This is the loose roof of a liquid-filled cell-counting chamber, viewed through from above at 10×. It rests on two polished glass lands. Measured from the chamber's centre, they run from 7.0 to 11.5 mm out on either side in X, and 14.8 mm each way in Y. Between them a floor 6.2 mm wide lies 0.1 mm lower and reaches 14.9 mm each way in Y.

Cover the two 3 mm square grids, centred at Y = ±6 mm, with at least 1 mm to spare, but leave 4 mm of floor open at each end for a pipette. Water pulls the roof down at 1.4 kPa over the floor's width; it may sag 2 µm at most and must be flat within 3 µm. Gloved thumbs press 5 N over each land and slide it. It meets water and 70% ethanol. Labs must be able to reorder it as a common haemocytometer size. We need 12,000 a year, and as many again for spares.

Sag sets the thickness. Over the 14 mm span, 1.4 kPa on a 6.2 mm strip bends 0.4 mm borosilicate glass (64 GPa) by about 1.3 µm; at 0.3 mm it would be (4/3)³ = 2.4 times that, over the limit.

The common 26 × 20 mm size suits the plan. The 26 mm length passes the lands by 1.5 mm at each end. The 20 mm width covers the grids with 2.5 mm to spare and leaves 4.9 mm of floor open for the pipette.

The piece is scored from thin sheet and ground on its edges, then lapped and polished on both faces, since cut sheet alone isn't sure to be flat within 3 µm. Corners are ground off 0.3 mm at 45°, and a 0.1 mm arris runs round both faces, so the edge neither chips easily nor cuts a glove. Thumbs must stay over the lands: 5 N at mid-span would give about 33 MPa, too much for worked glass.

CAD program (build123d, mm):

```python
"""Cover glass."""

from build123d import *

COVER_LENGTH, COVER_WIDTH, COVER_THICK = 26, 20, 0.4
COVER_CORNER = 0.3              # corners ground off at 45 degrees
COVER_BEVEL = 0.1               # ground arris that spares the thumb

with BuildPart() as cover:
    with BuildSketch() as outline:
        Rectangle(COVER_LENGTH, COVER_WIDTH)
        chamfer(outline.vertices(), COVER_CORNER)
    extrude(amount=COVER_THICK)
    chamfer(cover.edges().filter_by(Plane.XY), COVER_BEVEL)

result = cover.part
```
